Three motor drivers of 260 g each need a carrier above the battery of a mobile robot, and must lift out with it as one unit. It stands on four M5 standoffs, 200 mm apart lengthwise and 220 mm crosswise; their middle is the datum. The drivers, 118 x 64 mm, lie side by side with centres 15 mm ahead of the datum and 70 mm apart, each with M4 threads underneath on 100 x 44 mm. A battery strap passes 5.8 mm below the standoffs' tops. The way out is an opening 244 mm wide, from 122 mm ahead of the datum to 170 behind. Shocks reach five times gravity, and the drivers give off heat. 300 are built a year.

With under 6 mm to the strap, folded edges or ribs below are out, so the tray is a flat plate. In 2 mm 5052, five times the drivers' weight is 38 N. Over the 220 mm span that makes 2.1 N m, or 14 MPa across the plate's 230 mm, and at rest it sags about 0.2 mm. The aluminium also spreads the drivers' heat.

It measures 230 x 240 mm. The width leaves 7 mm of metal outside the standoff holes and still clears the opening by 2 mm on each side; the corners are rounded to 6 mm so that they do not catch.

Twelve 4.5 mm holes take the drivers' screws from below, with low heads that stay clear of the strap. Four 5.5 mm holes fit the standoffs. All sixteen are laser cut with the outline, so the plate needs no drilling. Before anodising it is only tumbled, which takes the burrs off the edges that a hand grips when the tray is lifted out.

The model, in CadQuery:

```python
"""Rear tray. The front faces -x. The standoffs' middle, the brief's datum, is at x = 180, y = 0; their tops are at z = 0."""

import cadquery as cq

SIDES = (-1, 1)  # left and right, or front and rear
CORNERS = [(i, j) for i in SIDES for j in SIDES]
CLEAR = {3: 3.4, 4: 4.5, 5: 5.5, 6: 6.6, 8: 9}  # clearance holes
TRAY_Y = 110
TRAY_SCREW_X = (80, 280)
TRAY_SIZE = (230, 240)
TRAY_X = 177
TRAY_T = 2
TRAY_POSTS = [(i * x, j * TRAY_Y) for i in SIDES for x in TRAY_SCREW_X for j in SIDES]
DRIVER_HOLES = (100, 44)
DRIVERS = [(165, -70), (165, 70), (165, 0)]


def grid(spans, about=(0, 0)):
    """The corners of a rectangle of holes, or the ends of a row."""
    return sorted({(about[0] + i * spans[0] / 2, about[1] + j * spans[1] / 2) for i, j in CORNERS})


DRIVER_SCREWS = [p for spot in DRIVERS for p in grid(DRIVER_HOLES, spot)]
end = 1
holes = [(CLEAR[4], DRIVER_SCREWS)]

plate = (
    cq.Workplane("XY")
    .box(*TRAY_SIZE, TRAY_T, centered=(True, True, False))
    .edges("|Z")
    .fillet(6)
    .translate((end * TRAY_X, 0, 0))
)
for d, places in [(CLEAR[5], [p for p in TRAY_POSTS if p[0] * end > 0]), *holes]:
    plate = plate.cut(cq.Workplane("XY").pushPoints(places).circle(d / 2).extrude(TRAY_T))

result = plate
```
